In the nose of an unmanned aircraft, up to 1.0 kg of flat steel ballast hangs on two M5 carriage bolts with 5 mm square necks. This part carries the bolts. Heights are from the seam of the nose's shells: a deck's underside lies at −22, and the curved chin below is about 156 mm wide there and 85 deep in the middle. The bolts sit at −56, 35 to each side, with the ballast stacked behind in 25 mm. Nine millimetres ahead of the ballast's front face begins a sprung payload plate, at heights from −36 to −32, which must be free to sway. A hard touchdown may load the ballast with 10 g. Nuts are undone from behind only. One per aircraft, 120 a year.

At 10 g the ballast pulls with 100 N, so the part should reach both deck and chin and pass the load to each. A flat bulkhead of 6 mm plywood does this. It is laser-cut to the chin's curve, cut straight at the deck's underside and bonded along all its edges. The chin slopes lengthwise, and thickened glue fills the small wedge under the edge.

Six millimetres leaves 3 of the 9 for the payload plate to sway, as the bolts' heads, 3 high, lie 13 mm below it. It is also enough for the bolts: each presses on the wood with about 50 / (5 × 6) = 1.7 MPa.

The bolts' holes are 5.2 mm squares. The square necks sit in them and are bonded, so the bolts can't turn when somebody undoes the nuts from behind. Hexagon bolts in round holes would need a second spanner in front, where the payload is in the way.

The model, in build123d:

```python
"""Trim frame. Bonded between the chin and the nose deck, it carries the trim weights on two bolts, whose square necks are bonded in it."""

import math
from build123d import *

COWL_SEAM = -310
BOND = 0.12
OVERRUN = 0.1  # a shell's surface runs this far past its seam
NOSE_WALL = 1.35
UNDER_FULL = 0.8  # the fullness of the leading edge on the wing's underside
BACK = [(748, 0, -590, 0, 60, 56, 0.22, 1), (722, 27, -586, 26, 60, 55, 0.2, 1), (672, 52, -566, 50, 50, 51, 0.18, 1),
        (595, 72, -520, 69, 40, 47, 0.16, 1), (505, 83, -450, 80, 30, 44, 0.15, 1), (420, 88, -370, 85, 20, 42, 0.15, 1),
        (350, 91, -305, 87, 15, 41, 0.16, 1), (290, 102, -278, 92, 10, 40, 0.2, 0.6), (232, 128, -266, 122, 5, 39, 0.27, 0.1),
        (178, 170, -248, 170, 0, 37, 0.35, 0), (134, 226, -226, 226, -5, 36, 0.43, 0), (106, 295, -213, 295, -9, 35, 0.48, 0),
        (92, 380, -210, 380, -12, 34, 0.5, 0), (82, 465, -210, 465, -14, 33.5, 0.5, 0), (74, 540, -211, 540, -17, 33, 0.5, 0),
        (69, 590, -212, 590, -21, 32.5, 0.5, 0), (64, 640, -213, 640, -25, 32, 0.5, 0)]
BACK_ROWS = [(r[0], -r[1], r[2], -r[3], *r[4:]) for r in BACK[:0:-1]] + BACK
SPINE = len(BACK) - 1
BELLY_HALF, BELLY_DEPTH = 92, 150
BELLY = [(741, 6, 7, 0.56), (722, 27, 24, 0.58), (672, 52, 48, 0.62), (595, 73, 68, 0.72), (540, 79, 75, 0.78), (505, 83, 100, 0.78),
         (465, 85.5, 142, 0.8), (420, 88, BELLY_DEPTH, 0.8), (350, 91, BELLY_DEPTH, 0.8),
         *[(x, BELLY_HALF, BELLY_DEPTH, 0.8) for x in (290, 180, 50, -80, -200, -278)], (-305, 87, BELLY_DEPTH, 0.81), (-370, 85, BELLY_DEPTH, 0.83),
         (-450, 80, BELLY_DEPTH, 0.84), (-520, 69, 142, 0.82), (-566, 50, 112, 0.8), (-586, 26, 70, 0.8)]
THIN = 3
THICK = 6
NOSE_DECK_Z = -19
TRIM_X = 518
TRIM_Z = -56
TRIM_BOLTS = [(s * 35, 0) for s in (1, -1)]
TRIM_BOLT_D = 5
CUT = Mode.SUBTRACT
KEEP = Mode.INTERSECT


def blend(rows, u):
    """The row at u on a cubic B-spline that the rows steer."""
    k = max(0, min(int(u), len(rows) - 2))
    s, b, c = u - k, rows[k], rows[k + 1]
    a = rows[k - 1] if k else [2 * p - q for p, q in zip(b, c)]
    d = rows[k + 2] if k + 2 < len(rows) else [2 * q - p for p, q in zip(b, c)]
    weights = ((1 - s) ** 3, 3 * s ** 3 - 6 * s * s + 4, -3 * s ** 3 + 3 * s * s + 3 * s + 1, s ** 3)
    return [sum(w * v for w, v in zip(weights, column)) / 6 for column in zip(a, b, c, d)]


def cubic(points, t):
    weights = ((1 - t) ** 3, 3 * t * (1 - t) ** 2, 3 * t * t * (1 - t), t ** 3)
    return [sum(w * v for w, v in zip(weights, column)) for column in zip(*points)]


def solve(function, low, high):
    """Where the function passes zero."""
    f_low, f_high = function(low), function(high)
    if f_low * f_high > 0:
        return low if abs(f_low) < abs(f_high) else high
    while abs(f_high) > 1e-5:
        guess = high - f_high * (high - low) / (f_high - f_low)
        value = function(guess)
        low, f_low = (high, f_high) if value * f_high < 0 else (low, f_low / 2)
        high, f_high = guess, value
    return high


def aerofoil(nose, crest, tail, height, v, full=0.5, pod=0, edge=-OVERRUN):
    """x and height on one side of a wing section; pod rounds its tail off."""
    if v < 0.45:
        return cubic([(nose, min(edge, 0)), (nose, full * height), (crest + 0.55 * (nose - crest), height), (crest, height)], v / 0.45)
    run = crest - tail
    return cubic([(crest, height), (crest - (0.36 + 0.2 * pod) * run, height), (tail + 0.33 * (1 - pod) * run, (0.55 + 0.05 * pod) * height), (tail, edge)], (v - 0.45) / 0.55)


def arch(half, height, full, v):
    """y and height on half a round section, with draft at the seam."""
    y, z = cubic([(half, -OVERRUN), (0.98 * half, full * height), (full * half, height), (0, height)], 2 * min(v, 1 - v))
    return (y if v < 0.5 else -y), z


def back(u, v, depth=None):
    x0, y0, x1, y1, crest, height, full, pod = blend(BACK_ROWS, u)
    x, z = aerofoil(x0, crest, x1, depth, v, UNDER_FULL) if depth else aerofoil(x0, crest, x1, height, v, full, pod)
    return Vector(x, y0 + (y1 - y0) * (x0 - x) / (x0 - x1), -z if depth else z)


def belly(u, v):
    x, half, depth, full = blend(BELLY, u)
    y, z = arch(half, depth, full, v)
    return Vector(x, y, -z)


def normal(surface, u, v):
    """The way out of the surface."""
    def across(w):
        return (surface(u + 1e-3, w) - surface(u - 1e-3, w)).cross(surface(u, min(w + 1e-4, 1)) - surface(u, max(w - 1e-4, 0)))
    return across(v).normalized() * math.copysign(1, across(0.5).Z * surface(u, 0.5).Z)


def inside(surface, u, v, inset):
    return surface(u, v) - normal(surface, u, v) * inset if inset else surface(u, v)


def station(rows, x):
    return solve(lambda u: blend(rows, u)[0] - x, 0, len(rows) - 1)


def chord_point(surface, u, x):
    return solve(lambda v: surface(u, v).X - x, 0, 1)


def back_spot(x, y):
    """u and v of the back's point over x, y."""
    u = solve(lambda u: back(u, chord_point(back, u, x)).Y - y, SPINE - 9, SPINE + 9)
    return u, chord_point(back, u, x)


def spline(points):
    return Edge.make_spline(points, parameters=list(range(len(points))))


def closed(*edges):
    """A wire of the edges, with straight lines across the gaps between them."""
    gaps = [(a @ 1, b @ 0) for a, b in zip(edges, (*edges[1:], edges[0]))]
    return Wire([*edges, *(Edge.make_line(p, q) for p, q in gaps if (p - q).length > 1e-5)])


def hoop(surface, u, inset):
    return [(p.Y, p.Z) for p in (inside(surface, u, k / 20, inset) for k in range(21))]


def frame_outline(x, upper_wall, lower_wall):
    """What fits in the pod at x; drawn in the XY plane."""
    lower = hoop(belly, station(BELLY, x), lower_wall + BOND)
    if COWL_SEAM < x < 380:
        spots = [back_spot(x, lower[0][0] * k / 14 * (1.7 - k / 20)) for k in range(15)]
    else:
        edge = solve(lambda u: back(u, x < 0).X - x, SPINE, SPINE + 8) - SPINE
        spots = [(u, chord_point(back, u, x)) for u in (SPINE + edge * k / 24 * (2 - k / 24) for k in range(23))]
    half = [(min(p.Y, lower[0][0]), p.Z) for p in (inside(back, u, v, upper_wall + BOND) for u, v in spots)]
    upper = [(-y, z) for y, z in half[:0:-1]] + half
    return Face(closed(Edge.make_spline(upper), spline(lower)))


def window(x0, x1, y0, y1, radius, mode=CUT):
    with Locations(((x0 + x1) / 2, (y0 + y1) / 2)):
        RectangleRounded(x1 - x0, y1 - y0, radius, mode=mode) if radius else Rectangle(x1 - x0, y1 - y0, mode=mode)


def plate(sketch, thickness):
    """A flat piece, half of it on each side of z = 0."""
    with BuildPart() as part:
        extrude(sketch.sketch, amount=thickness / 2, both=True)
    return part.part


def chin_frame(x, top):
    """A frame with its front face at x. The chin slopes: thickened adhesive fills the wedge under the frame's edge."""
    with BuildSketch() as sketch:
        add(frame_outline(x + NOSE_WALL / 2, NOSE_WALL, NOSE_WALL))
        window(-BELLY_HALF, BELLY_HALF, -BELLY_DEPTH, top, 0, KEEP)
    return sketch.sketch


def across(x):
    """A plate across the aircraft: its x points left, its y up."""
    return Location(Plane.YZ.offset(x))


with BuildSketch() as sketch:
    add(chin_frame(TRIM_X + THICK, NOSE_DECK_Z - THIN))
    with Locations(*[(y, TRIM_Z + z) for y, z in TRIM_BOLTS]):
        Rectangle(TRIM_BOLT_D + 0.2, TRIM_BOLT_D + 0.2, mode=CUT)

result = plate(sketch, THICK)
```
